Sixty times a year, a walking robot needs a support round the left ribs of its patient, which passes the pull of two chest straps to a flat plate across the back. Counted from the inner of two M5 screws on that plate's front face, the second screw lies 26 mm further out on a line rising 13 degrees; both enter a tapped steel strip, 44 by 18 by 5 mm with round ends, which must not stand out toward the patient, whose ribs, belt and straps reach 93 mm outboard. The straps, of 46 by 2 mm webbing, leave 116 mm ahead of the plate, centred 16 and 80 mm below the inner screw, and pull forward with 423 N together, against a warm and sweating body.

The straps pull 70 mm outboard of the outer screw, so the root bends with 423 N × 70 mm = 30 N m. A 5 mm wall about 50 mm high would see 30,000 / (50 × 5² / 6) = 144 MPa there, three times what PA12 bears. The root is therefore 14 mm thick, which brings it to about 30 MPa with the strip's pocket allowed for. Through the bend round the ribs it thins to 5 mm, since the side wall is pulled mostly along its length.

Such a change of thickness, on a curved part made 60 times a year, suits nylon powder printing, which needs no mould.

A pocket 5 mm deep takes the steel strip flush, and 5.5 mm holes pass its screws. Two upright slots, 6 by 52 mm, take the webbing. Three slanted slots and a three-cornered window let air through the side.

CAD program (CadQuery, mm):

```python
"""Left trunk wing. X runs backward, Y up and Z outward; the inner screw crosses the plate's front face at X 130, Y 311.2, Z 48.7."""

import math
import cadquery as cq

CLEAR = {3: 3.4, 4: 4.5, 5: 5.5, 6: 6.6}
NUT_T = 5
STRIP_PITCH = 26
UPRIGHT_NECK_Z = 130
YOKE_Y = 300
YOKE_RISE = 13
WING_T, WING_SIDE, WING_R, WING_Y, WING_FRONT, WING_FIX, WING_SLOT_X, WING_SLOTS = 5, 147, (48, 62), (192, 331), 4, (50, 50 + STRIP_PITCH), 14, (231, 295)
WING_ROOT_T = 14
WING_NUT_W = 18
WEB_W = 46
BACKWARD = "XZ"  # sketches in plan: backward and outward
ACROSS = "ZY"  # sketches with Z to the right and Y up


def polar(radius, angle):
    return radius * math.cos(math.radians(angle)), radius * math.sin(math.radians(angle))


def outline(sketch, *corners):
    """A closed wire from corners (x, y) or (x, y, radius)."""
    for k, corner in enumerate(corners):
        here, radius = cq.Vector(corner[:2]), corner[2] if len(corner) > 2 else 0
        back, on = ((cq.Vector(c[:2]) - here).normalized() for c in (corners[k - 1], corners[(k + 1) % len(corners)]))
        half = back.getAngle(on) / 2
        run = radius / math.tan(half)
        start, end = here + back * run, here + on * run
        sketch = sketch.lineTo(start.x, start.y) if k else sketch.moveTo(start.x, start.y)
        if radius:
            middle = here + (back + on).normalized() * (radius / math.sin(half) - radius)
            sketch = sketch.threePointArc((middle.x, middle.y), (end.x, end.y))
    return sketch.close()


def slot(sketch, a, b, width):
    """A slot whose round ends are centred on a and b."""
    angle = math.degrees(math.atan2(b[1] - a[1], b[0] - a[0]))
    middle = ((a[0] + b[0]) / 2, (a[1] + b[1]) / 2)
    return sketch.pushPoints([middle]).slot2D(math.dist(a, b) + width, width, angle)


def on_yoke(reach, side=1):
    x, y = polar(reach, YOKE_RISE)
    return side * x, YOKE_Y + y


def make_trunk_wing():
    """Vented shell round the ribs, with two slots for the chest straps; thick at the root, where the straps' pull bends it."""
    (low, top), back, face, inside = WING_Y, UPRIGHT_NECK_Z, UPRIGHT_NECK_Z - WING_ROOT_T, WING_SIDE - WING_T
    spots = [on_yoke(r) for r in WING_FIX]
    side = cq.Workplane("XY", origin=(0, 0, 100))

    part = outline(
        cq.Workplane(BACKWARD, origin=(0, top, 0)),
        (back, 32), (back, WING_SIDE, WING_R[1]), (WING_FRONT, WING_SIDE),
        (WING_FRONT, inside), (face, inside, WING_R[0]), (face, 32, 3),
    ).extrude(top - low)
    part = part.intersect(
        outline(
            cq.Workplane("XY"),
            (WING_FRONT, top, 8), (WING_FRONT, low, 10), (62, low, 90), (back + 7, 272), (back + 7, top),
        ).extrude(160)
    )
    part = part.cut(
        outline(
            cq.Workplane(ACROSS, origin=(140, 0, 0)),
            (20, top + 5), (20, low), (112, low), (112, 256), (86, 274, 60),
            (32, 297, 12), (32, top, 14), (60, top), (60, top + 5),
        ).extrude(50)
    )

    for k in range(2):
        part = part.cut(slot(side, (97, 314 - 30 * k), (34, 268 - 30 * k), 9).extrude(60))
    part = part.cut(slot(side, (80, 242), (34, 208), 9).extrude(60))
    part = part.cut(outline(side, (28, top - 10, 3), (28, 284, 3), (78, top - 10, 3)).extrude(60))
    for y in WING_SLOTS:
        part = part.cut(slot(side, (WING_SLOT_X, y - WEB_W / 2), (WING_SLOT_X, y + WEB_W / 2), 6).extrude(60))

    part = part.cut(slot(cq.Workplane(ACROSS, origin=(face + NUT_T, 0, 0)), *spots, WING_NUT_W + 0.6).extrude(NUT_T))
    return part.cut(
        cq.Workplane(ACROSS, origin=(back, 0, 0)).pushPoints(spots).circle(CLEAR[5] / 2).extrude(back - face)
    )


result = make_trunk_wing()
```
